- Endless track on one side of a 400 kg robot. It climbs stairs of 40° and also drives the second axle on its side.
- Two sprockets, 645 mm apart, each with 28 round tooth gaps at 25 mm pitch. The gaps are 12 mm across and the rims 50 mm wide.
- Four plain rollers, 60 mm across: two along the lower run, two holding up the upper run. One upper roller adjusts the tension.
- The pitch line round all of them is 2,000 mm long.
- Every wheel has a guide groove 11 mm wide at mid-width, 10.5 mm deep in the sprockets and 5 mm deep in the rollers.
- Room across: 76 mm, from the hull to a gear case. The wheels' middle lies 39 mm from the hull. Beside the upper run, the edges of the hull's deck plates stand out 3 mm toward the track.
- Peak axle torque is 300 N m at a pitch radius of 111.4 mm.
- Mud, stones, -20 to +50 °C. 80 a year.

Peak pull is 300 / 0.1114 = 2.7 kN. Rubber alone would stretch out of pitch, so an endless ply of 26 steel cords, 1.6 mm thick, lies in the pitch line and sets the length at 80 pitches. Natural rubber is moulded over it. Small rubber tabs on the ply's edges hold it in the mould, so the cords are enclosed all round.

Inside, half-round teeth of 5.5 mm radius enter the 12 mm gaps. A lug 10 mm wide and 10 mm high at every second tooth runs in the guide grooves with 0.5 mm a side, and keeps the track on when the robot turns.

Outside, 40 cleats stand 50 mm apart and 11 mm high, to catch stair edges. They taper from 22 to 12 mm, which gives them a broad root and lets them leave the mould. At 68 mm wide, the track clears the hull by 5 mm and the gear case by 3 mm. The deck plates' edges set this width: the track passes them at 2 mm, and at 1.5 mm once the lugs have taken up their play. At 70 mm wide, only 1 mm and 0.5 mm would be left, so it could rub there. The 64 mm wide ply still has 2 mm of rubber on each side.

The model, in CadQuery:

```python
"""Main track, as it lies round its wheels. X points forward from midway between the sprockets, Y up, with their axes at Y = 165, and Z across the robot from the wheels' mid-width."""

import math
import cadquery as cq

AXLE_X, AXLE_Z = 322.5, 165
TRACK_PITCH, TRACK_W, TRACK_LAND, TRACK_BACK, TRACK_TOOTH = 25, 68, 2, 6, 5.5  # the width leaves 2 to the deck plates' edges
CLEAT_H, CLEAT_BASE, CLEAT_TOP = 11, 22, 12
LUG_H = 10
LUG_BASE = 20
LUG_TOP = 12
LUG_W = 10
CORD_D = 1.6
CORD_W = 64
PLY_TAB = (8, 1)
SPROCKET_N = 28
MAIN_TEETH = 80
ROLLER_D = 60
ROLLER_X = 100
ROLLER_ECCENTRIC = 12
FRONT_ARM_ANGLE = 13
REAR_ARM_ANGLE = 18


def polar(r, angle, centre=(0, 0)):
    return centre[0] + r * math.cos(math.radians(angle)), centre[1] + r * math.sin(math.radians(angle))


def corners(length, width, centre=(0, 0)):
    return [(centre[0] + i * length / 2, centre[1] + j * width / 2) for i, j in ((-1, -1), (1, -1), (1, 1), (-1, 1))]


def solve(function, low, high):
    """Where a rising function is zero."""
    for _ in range(50):
        low, high = ((low + high) / 2, high) if function((low + high) / 2) < 0 else (low, (low + high) / 2)
    return low


class Loop:
    """The pitch line of a track, belt or chain, anticlockwise round wheels (x, y, radius). One tooth lies at the angle first on the first wheel."""

    def __init__(self, wheels, pitch, first=0):
        self.wheels, self.pitch = wheels, pitch
        pairs = list(zip(wheels, wheels[1:] + wheels[:1]))
        self.leaves = [math.atan2(b[1] - a[1], b[0] - a[0]) - math.acos((a[2] - b[2]) / math.dist(a[:2], b[:2])) for a, b in pairs]
        self.wraps = [(self.leaves[k] - self.leaves[k - 1] + 1e-9) % math.tau * w[2] for k, w in enumerate(wheels)]
        self.runs = [math.sqrt(math.dist(a[:2], b[:2]) ** 2 - (a[2] - b[2]) ** 2) for a, b in pairs]
        self.length = sum(self.wraps) + sum(self.runs)
        self.start = (math.radians(first) - self.leaves[-1]) % math.tau * wheels[0][2]

    def point(self, s, out=0):
        """s along the line from the first tooth, and out beyond the line."""
        s = (s + self.start) % self.length
        for k, (x, y, r) in enumerate(self.wheels):
            if s <= self.wraps[k] + self.runs[k] + 1e-6:
                angle = math.degrees(self.leaves[k - 1] + min(s, self.wraps[k]) / r)
                return polar(max(s - self.wraps[k], 0), angle + 90, polar(r + out, angle, (x, y)))
            s -= self.wraps[k] + self.runs[k]

    def mesh(self, k):
        """The angle at which wheel k has a tooth gap."""
        return math.degrees(self.leaves[k - 1] + (self.start - sum(self.wraps[:k]) - sum(self.runs[:k])) % self.pitch / self.wheels[k][2])

    def edge(self, sketch, *places):
        """Draws on from the first of three places, through the second to the third."""
        a, b, c = (self.point(*p) for p in places)
        straight = math.dist(b, ((a[0] + c[0]) / 2, (a[1] + c[1]) / 2)) < 0.02
        return sketch.lineTo(*c) if straight else sketch.threePointArc(b, c)

    def toothed(self, sketch, land, tooth):
        """The inner face, with round teeth."""
        sketch = sketch.moveTo(*self.point(-tooth, -land))
        for s in (k * self.pitch for k in range(round(self.length / self.pitch))):
            sketch = self.edge(sketch, (s - tooth, -land), (s, -land - tooth), (s + tooth, -land))
            sketch = self.edge(sketch, (s + tooth, -land), (s + self.pitch / 2, -land), (s + self.pitch - tooth, -land))
        return sketch.close()


def pitch_radius(teeth, pitch):
    return teeth * pitch / math.tau


SPROCKET_R = pitch_radius(SPROCKET_N, TRACK_PITCH)
ROLLER_R = ROLLER_D / 2 + TRACK_TOOTH + TRACK_LAND
TOP_SCREW_X = ROLLER_X - ROLLER_ECCENTRIC  # how far the front upper roller lies ahead of the middle


def main_wheels(top):
    """The wheels that bend the track, with the rear upper roller, which is the tensioner, at height top. The front one lies 12 lower. The lower rollers only touch the straight lower run, and are left out."""
    return [(AXLE_X, AXLE_Z, SPROCKET_R), (TOP_SCREW_X, top - ROLLER_ECCENTRIC, ROLLER_R), (-ROLLER_X, top, ROLLER_R), (-AXLE_X, AXLE_Z, SPROCKET_R)]


TOP_ROLLER_Z = solve(lambda z: Loop(main_wheels(z), TRACK_PITCH).length - MAIN_TEETH * TRACK_PITCH, 250, 350)
TRACK_PHASE = (180 - REAR_ARM_ANGLE - Loop(main_wheels(TOP_ROLLER_Z), TRACK_PITCH, FRONT_ARM_ANGLE).mesh(3)) / 2 % (180 / SPROCKET_N)
MAIN_LOOP = Loop(main_wheels(TOP_ROLLER_Z), TRACK_PITCH, FRONT_ARM_ANGLE + TRACK_PHASE)


def round_discs(sketch, discs):
    """The outline that a band takes round discs (x, y, radius), given anticlockwise."""
    band = Loop(discs, 1)
    x, y, r = discs[0]
    sketch = sketch.moveTo(*polar(r, math.degrees(band.leaves[-1]), (x, y)))
    for k, (x, y, r) in enumerate(discs):
        on_to, off, (u, v, s) = math.degrees(band.leaves[k - 1]), math.degrees(band.leaves[k]), discs[(k + 1) % len(discs)]
        sketch = sketch.threePointArc(polar(r, on_to + (off - on_to) % 360 / 2, (x, y)), polar(r, off, (x, y)))
        sketch = sketch.lineTo(*polar(s, off, (u, v)))
    return sketch.close()


def track_section(sketch, loop):
    step, top = 2 * TRACK_PITCH, TRACK_BACK + CLEAT_H
    sketch = sketch.moveTo(*loop.point(-CLEAT_BASE / 2, TRACK_BACK))
    for s in (k * step for k in range(round(loop.length / step))):
        middle = cq.Vector(*loop.point(s, top))
        normal = (middle - cq.Vector(*loop.point(s))).normalized()
        for way in (-1, 1):
            crown = middle + cq.Vector(-normal.y, normal.x) * (way * CLEAT_TOP / 2)
            sketch = sketch.lineTo(crown.x, crown.y)
        sketch = sketch.lineTo(*loop.point(s + CLEAT_BASE / 2, TRACK_BACK))
        sketch = loop.edge(sketch, (s + CLEAT_BASE / 2, TRACK_BACK), (s + step / 2, TRACK_BACK), (s + step - CLEAT_BASE / 2, TRACK_BACK))
    return loop.toothed(sketch.close(), TRACK_LAND, TRACK_TOOTH)


def guide_lugs(sketch, loop):
    corner = ((-LUG_BASE, 0.5), (-LUG_TOP, -LUG_H), (LUG_TOP, -LUG_H), (LUG_BASE, 0.5))
    for k in range(round(loop.length / TRACK_PITCH / 2)):
        sketch = sketch.polyline([loop.point(2 * TRACK_PITCH * k + along / 2, out - TRACK_LAND) for along, out in corner]).close()
    return sketch


def cord_ply(loop):
    # the cords lie side by side, and are drawn as one band
    band = cq.Workplane("XY", origin=(0, 0, -CORD_W / 2))
    for out in (CORD_D / 2, -CORD_D / 2):
        band = round_discs(band, [(x, y, r + out) for x, y, r in loop.wheels])
    tabs = cq.Workplane("XY", origin=(0, 0, -TRACK_W / 2))
    for s in range(0, round(loop.length), 2 * TRACK_PITCH):  # tabs of plain rubber hold the ply in the mould, and cure into the track's sides
        tabs = tabs.polyline([loop.point(s + along, out) for along, out in corners(*PLY_TAB)]).close()
    return band.extrude(CORD_W).union(tabs.extrude(TRACK_W))


belt = track_section(cq.Workplane("XY", origin=(0, 0, -TRACK_W / 2)), MAIN_LOOP).extrude(TRACK_W)
lugs = guide_lugs(cq.Workplane("XY", origin=(0, 0, -LUG_W / 2)), MAIN_LOOP).extrude(LUG_W)

result = belt.union(lugs).cut(cord_ply(MAIN_LOOP))
```
